- The top chain wheel of a robot's lift turns on this fixed axle, which also adjusts the chain's tension.
- Datum: the wheel's middle, along the axle.
- On the axle sit the wheel's bearing ring (bore 16, 18 wide) and, on each side, a 1.5 shim and a 1.5 guard plate: 24 in all. They must not shift sideways.
- Two M6 screws hang down from a cap, 38 either side of the middle, at right angles to the axle. Turning them draws the axle up.
- The cap's side walls leave 113 for the axle's length.
- Load: the lift's peak of 1,000 N in both strands of chain, so 2,000 N down on the wheel.
- Dry and dusty; the axle doesn't turn. 200 a year.

The axle is a beam: 2,000 N in the middle, hung from two screws 76 mm apart. It is turned from free-cutting steel, which also taps cleanly, and is blackened.

One end is 20 mm thick and stops 12 mm from the middle. That shoulder takes one side of the stack. The rest is 16 mm for the bearing ring, and a clip in a 12 mm groove holds the other side with 0.05 mm play. All parts go on from one end.

The groove is the weakest section: 1,000 N x 26 mm / 170 mm³ = 153 MPa at peak load, which this steel carries when cold drawn. At the middle the 16 mm section sees 1,000 N x 38 mm / 402 mm³ = 95 MPa.

M6 cross threads lie at ±38, where bending has fallen to nothing. A length of 107 leaves 3 mm to each of the cap's walls.

The part in build123d (millimetres):

```python
"""Idler axle."""

from build123d import *

UP = (0, 0, 1)
LEFT = (0, 1, 0)
SIDES = (-1, 1)
BREAK = 0.5  # lead-in on shafts and bores
IDLER_BORE, IDLER_HALF, IDLER_AXLE_HALF, TENSION_Y = 16, 9, 53.5, 38
GUARD_T = 1.5
GUARD_SHIM = 1.5
IDLER_STACK = IDLER_HALF + GUARD_SHIM + GUARD_T


def at(point, way=UP, across=None):
    """The place at point whose z axis looks along way, and its x axis along across."""
    return Location(Plane(origin=point, x_dir=across, z_dir=way))


def holes(d, depth, points, way=UP, sink=0):
    """Holes that go in at points on a face that looks along way, countersunk to the diameter sink."""
    with Locations(*[at(p, way) for p in points]):
        Cylinder(d / 2, depth, align=(Align.CENTER, Align.CENTER, Align.MAX), mode=Mode.SUBTRACT)
        if sink:
            Cone(0, sink / 2, sink / 2, align=(Align.CENTER, Align.CENTER, Align.MAX), mode=Mode.SUBTRACT)


def revolved(points):
    """A round body about z from its half section (radius, z)."""
    with BuildPart() as body:
        with BuildSketch(Plane.XZ):
            Polygon(*points, align=None)
        revolve(axis=Axis.Z)
    return body.part


def steps(start, *lengths, lead=BREAK):
    """Half section of a shaft from z = start through (diameter, to z) steps, with a lead-in at both ends."""
    points, z = [], start
    for d, to in lengths:
        points, z = points + [(d / 2, z), (d / 2, to)], to
    first, last = points[0][0], points[-1][0]
    return [(0, start), (first - lead, start), (first, start + lead), *points[1:-1], (last, z - lead), (last - lead, z), (0, z)]


with BuildPart() as axle:
    add(revolved(steps(-IDLER_AXLE_HALF, (20, -IDLER_STACK), (IDLER_BORE, IDLER_STACK + 0.05), (12, IDLER_STACK + 1.4), (IDLER_BORE, IDLER_AXLE_HALF))))  # DIN 6799 12
    holes(6, 20, [(0, 10, s * TENSION_Y) for s in SIDES], LEFT)

result = axle.part
```
